One corner of the elbow's flat steel side wing still needs a safety cushion, one per arm and 60 a year. It must hold slight air pressure, sense a 10 N touch and come off by hand.

Zero is the elbow axis, x forward, z up, in mm. The wing's rear edge drops along x = −330 to z = 275, then slants to (−175, 52). People can hit that edge, so cover it. Other cushions begin at x = −146 in front, at z = 395 above, and along a line from (−145, 93) to (−180, 42) below. They stand 42 mm off the wing.

The wing has 6.6 mm locating holes at (−305, 341) and (−195, 134). Leads need 12 mm between wing and cushion. A sensor plug, 50 × 32 mm, goes into the back.

With one of this outline per arm a mould isn't worthwhile, so it is laser-sintered in PA12 as one closed hull. The sensor's window is also where the powder comes out. A sprayed polyurethane coat makes the nylon airtight.

Nylon is much stiffer than rubber, so the skin is only 1 mm, without ribs, and a light touch can still bend it. A deep blow is cushioned less than it would be by a soft pad.

The outline follows the wing's rear edge and overhangs it by 13 to 22 mm, so a person meets the cushion first. It leaves about 10 mm to the neighbouring pads. The hull is 30 mm thick on 12 mm feet, which brings it level with them and leaves room for the leads. Its front edge is rounded 13 mm.

Three feet stand firmly on any flat sheet. Each holds a 12 mm magnet. Two 6 mm pegs beside the feet enter the wing's holes and stop it sliding.

The model, in FreeCAD:

```python
"""Right rear pad. From the elbow axis, x is forward and y is up (the brief's z).
z points out from the arm's right wing; its zero is the hull's back, 12 mm off the wing."""

import math
import FreeCAD as App
import Part
from FreeCAD import Vector

LEAD_IN = 0.5
EDGE_R = 13
HULL = 1
GAP = 12
FOOT_R, MAGNET = (8, 11), (12, 6)
PEG_D = 6
PEG_OUT = 2.5
PEG_BESIDE = 10.5
WINDOW = (50, 32)
ELBOW_T = 30
REAR_OUTLINE = [(-352, 384, 18), (-352, 272, 30), (-188, 48, 14), (-155, 96, 20), (-155, 384, 18)]
SEAT = Vector(-240, 290, 0)
FEET = [Vector(-310, 350, -GAP), Vector(-190, 350, -GAP), Vector(-190, 125, -GAP)]
FOOT_HIGH = GAP + 1


def oblong(x0, x1, y0, y1, r=0):
    return [(x0, y0, r), (x1, y0, r), (x1, y1, r), (x0, y1, r)]


def centred(length, width, r=0):
    return oblong(-length / 2, length / 2, -width / 2, width / 2, r)


def outline(corners, inset=0):
    """A face of a polygon with rounded corners (x, y, radius), counterclockwise, drawn in by inset."""
    points = [Vector(x, y, 0) for x, y, _ in corners]
    arcs = []
    for k, point in enumerate(points):
        before = (point - points[k - 1]).normalize()
        after = (points[(k + 1) % len(points)] - point).normalize()
        inward = (after - before).normalize()
        radius = corners[k][2]
        centre = point + inward * (radius / math.cos(before.getAngle(after) / 2))
        radius -= inset
        start = centre + Vector(before.y, -before.x, 0) * radius
        end = centre + Vector(after.y, -after.x, 0) * radius
        arcs.append((start, centre - inward * radius, end))
    edges = []
    for k, (start, middle, end) in enumerate(arcs):
        edges.append(Part.Arc(start, middle, end).toShape())
        edges.append(Part.LineSegment(end, arcs[(k + 1) % len(arcs)][0]).toShape())
    return Part.Face(Part.Wire(edges))


def rounded_block(corners, height, edge, inset=0):
    """A block that stands on z = 0, with its top edge rounded."""
    block = outline(corners, inset).extrude(Vector(0, 0, height))
    top = [e for e in block.Edges if e.CenterOfMass.z > height - 0.01]
    return block.makeFillet(edge, top)


def peg(foot, toward):
    """A peg that grows out of a foot's flank, on the side of another foot."""
    at = FEET[foot] + (FEET[toward] - FEET[foot]).normalize() * PEG_BESIDE
    r = PEG_D / 2
    tip = Part.makeCone(r - LEAD_IN, r, LEAD_IN, at - Vector(0, 0, PEG_OUT))
    stem = Part.makeCone(r, r + 0.4, FOOT_HIGH - 0.2 + PEG_OUT - LEAD_IN, at + Vector(0, 0, LEAD_IN - PEG_OUT))
    return tip.fuse(stem)


def make_right_rear_pad():
    """An airtight hull on magnet feet."""
    hull = rounded_block(REAR_OUTLINE, ELBOW_T, EDGE_R)
    room = rounded_block(REAR_OUTLINE, ELBOW_T - 2 * HULL, EDGE_R - HULL, HULL)
    room.translate(Vector(0, 0, HULL))

    feet = [Part.makeCone(FOOT_R[0], FOOT_R[1], FOOT_HIGH, at) for at in FEET]
    pegs = [peg(0, -1), peg(-1, 0)]
    piece = hull.multiFuse(feet + pegs).removeSplitter()
    piece = piece.cut(room)

    # The window that the electronics plug, and the magnets' pockets
    window = outline(centred(*WINDOW, 4)).extrude(Vector(0, 0, 7))
    window.translate(SEAT - Vector(0, 0, 1))
    piece = piece.cut(window)
    for at in FEET:
        piece = piece.cut(Part.makeCylinder((MAGNET[0] + 0.2) / 2, MAGNET[1], at))
    return piece.removeSplitter()


result = make_right_rear_pad()
Part.show(result)
```
